A prosthetic knee's oil damper has a small accumulator: a sprung piston that gives way as the oil swells. Its housing needs a closure at the lower end. Heights are from the housing's lower end face, upward.

- Housing: M20 × 1 internal thread, 7.5 mm deep; an 18 mm bore begins at 9.5 mm. The end face is 24 mm wide.
- Spring: 16.5 mm outside, 13.5 mm inside, solid at 13 mm. It must be seated and kept straight; it pushes with 25 to 70 N.
- The piston's underside must be free to come down to 22 mm, and has to be stopped before the spring goes solid.
- For filling, an M3 threaded rod is passed up from outside into the piston's centre.
- The spring's room is dry and must breathe.
- Sweat and rain outside. Order quantity: 200 a year.

With only 70 N on it, strength decides nothing, so the plug is turned from 6061, which cuts easily and doesn't rust.

One piece does four jobs. The thread closes the housing. The shoulder at its end, 6 mm up, seats the spring. A post, Ø12.5 in the spring's 13.5 mm inside, keeps the coils straight. The post's top at 22 mm stops the piston: the spring is then still 16 mm long, 3 mm short of solid.

A 3.4 mm hole runs through the middle. It lets the M3 rod reach the piston during filling, and afterwards lets air in and out of the spring's room.

The head is Ø23 and 3 mm thick, just inside the housing's 24 mm face, with a slot for a wide screwdriver. A relief under the head lets it land flat on the housing.

The part in build123d (millimetres):

```python
"""Accumulator plug. Seats and guides the spring; its post stops the piston."""

import math
from collections import namedtuple
from build123d import *

NZ = (0, 0, -1)
PITCH = {2.5: 0.45, 3: 0.5, 4: 0.7, 5: 0.8, 6: 1, 8: 1.25}
POINT = math.tan(math.radians(20))
Bore = namedtuple("Bore", "at along d depth kind through lead pitch cone point", defaults=("drill", False, 0, None, 90, POINT))
Groove = namedtuple("Groove", "d z0 z1")
Thread = namedtuple("Thread", "d pitch z0 z1")
ACCUMULATOR_THREAD = Thread(20, 1, 0, 6)
PLUG_HEAD_D, PLUG_HEAD, PLUG_POST_D, PLUG_POST, PLUG_SLOT, PLUG_SLOT_DEEP = 23, 3, 12.5, 22, 2, 1.5
PLUG_RELIEF = Groove(18.5, 0, 1.6)
PLUG_OUT = [(PLUG_HEAD_D / 2 - 0.5, -PLUG_HEAD), (PLUG_HEAD_D / 2, 0.5 - PLUG_HEAD), (PLUG_HEAD_D / 2, 0), (ACCUMULATOR_THREAD.d / 2, 0), (ACCUMULATOR_THREAD.d / 2, ACCUMULATOR_THREAD.z1 - 0.7),
            (ACCUMULATOR_THREAD.d / 2 - 0.7, ACCUMULATOR_THREAD.z1), (PLUG_POST_D / 2, ACCUMULATOR_THREAD.z1), (PLUG_POST_D / 2, PLUG_POST - 1), (PLUG_POST_D / 2 - 0.7, PLUG_POST)]
PLUG_HOLES = [Bore((0, 0, PLUG_POST), NZ, 3.4, PLUG_POST + PLUG_HEAD, through=True)]  # vents the spring's room
FRONT_VIEW = Plane.XZ


def joined(arcs):
    """A face bounded by arcs (start, middle or None, end) and the straight lines between them."""
    edges = []
    for (a, m, b), (after, _, _) in zip(arcs, arcs[1:] + arcs[:1]):
        if m is not None and (a - b).length > 1e-5:
            edges.append(Edge.make_three_point_arc(a, m, b))
        if (after - b).length > 1e-5:
            edges.append(Edge.make_line(b, after))
    face = Face(Wire(edges))
    return face if face.normal_at().Z > 0 else -face


def outline(corners):
    """A face from corners (u, v) or (u, v, radius)."""
    points, arcs = [Vector(*c[:2]) for c in corners], []
    for k, (p, corner) in enumerate(zip(points, corners)):
        if len(corner) < 3 or not corner[2]:
            arcs.append((p, None, p))
            continue
        back, ahead = (points[k - 1] - p).normalized(), (points[(k + 1) % len(points)] - p).normalized()
        half, r = math.acos(back.dot(ahead)) / 2, corner[2]
        arcs.append((p + back * (r / math.tan(half)), p + (back + ahead).normalized() * (r / math.sin(half) - r), p + ahead * (r / math.tan(half))))
    return joined(arcs)


def half_section(out, bore=()):
    """Half of a turned piece from its outside and its bore, both as rising (r, z); a third number is the radius of an arc that ends there, negative if it is hollow."""
    def run(points):
        edges = []
        for a, b in zip(points, points[1:]):
            p, q = Vector(*a[:2]), Vector(*b[:2])
            if len(b) > 2:
                sag = b[2] - math.copysign(math.sqrt(b[2] ** 2 - (q - p).length ** 2 / 4), b[2])
                edges.append(Edge.make_three_point_arc(p, (p + q) / 2 + Vector(q.Y - p.Y, p.X - q.X).normalized() * sag, q))
            elif (q - p).length > 1e-6:
                edges.append(Edge.make_line(p, q))
        return edges

    bore = list(bore) or [(0, out[0][1])]
    if bore[-1][1] < out[-1][1]:
        bore.append((0, out[-1][1]))
    return FRONT_VIEW * Face(Wire(run([bore[0], *out]) + run([*bore, out[-1][:2]])))


def pitch_of(hole):
    return hole.pitch or PITCH[hole.d]


def pilot_of(hole):
    """Diameter and full depth of the drill that goes first."""
    if hole.kind == "tap":
        return round(hole.d - pitch_of(hole), 2), hole.depth + 2 * pitch_of(hole)
    return (round(hole.d - 0.2, 1), hole.depth + 0.8) if hole.kind == "ream" else (hole.d, hole.depth)


def cut_holes(holes):
    """Takes the holes out of the piece that is being built."""
    for hole in holes:
        r, (pilot, drilled) = hole.d / 2, pilot_of(hole)
        wall = [(r + hole.lead, 0), (r, hole.lead / math.tan(math.radians(hole.cone / 2)))] if hole.lead else [(r, 0)]
        wall.append((r, hole.depth))
        if hole.through or hole.kind == "bore":
            wall.append((0, hole.depth))
        else:
            wall += [(pilot / 2, hole.depth), (pilot / 2, drilled)] * (hole.kind != "drill") + [(0, drilled + pilot / 2 * hole.point)]
        add(Plane(hole.at, z_dir=hole.along) * Solid.revolve(FRONT_VIEW * outline([(0, 0), *wall]), 360, Axis.Z), mode=Mode.SUBTRACT)


def cut_grooves(*grooves):
    for d, z0, z1 in grooves:
        revolve(FRONT_VIEW * outline([(d / 2, z0), (d, z0), (d, z1), (d / 2, z1)]), Axis.Z, mode=Mode.SUBTRACT)


with BuildPart() as plug:
    revolve(half_section(PLUG_OUT), Axis.Z)
    cut_grooves(PLUG_RELIEF)
    with BuildSketch(Plane.XY.offset(-PLUG_HEAD)):
        Rectangle(PLUG_HEAD_D + 2, PLUG_SLOT)
    extrude(amount=PLUG_SLOT_DEEP, mode=Mode.SUBTRACT)
    cut_holes(PLUG_HOLES)

result = plug.part
```
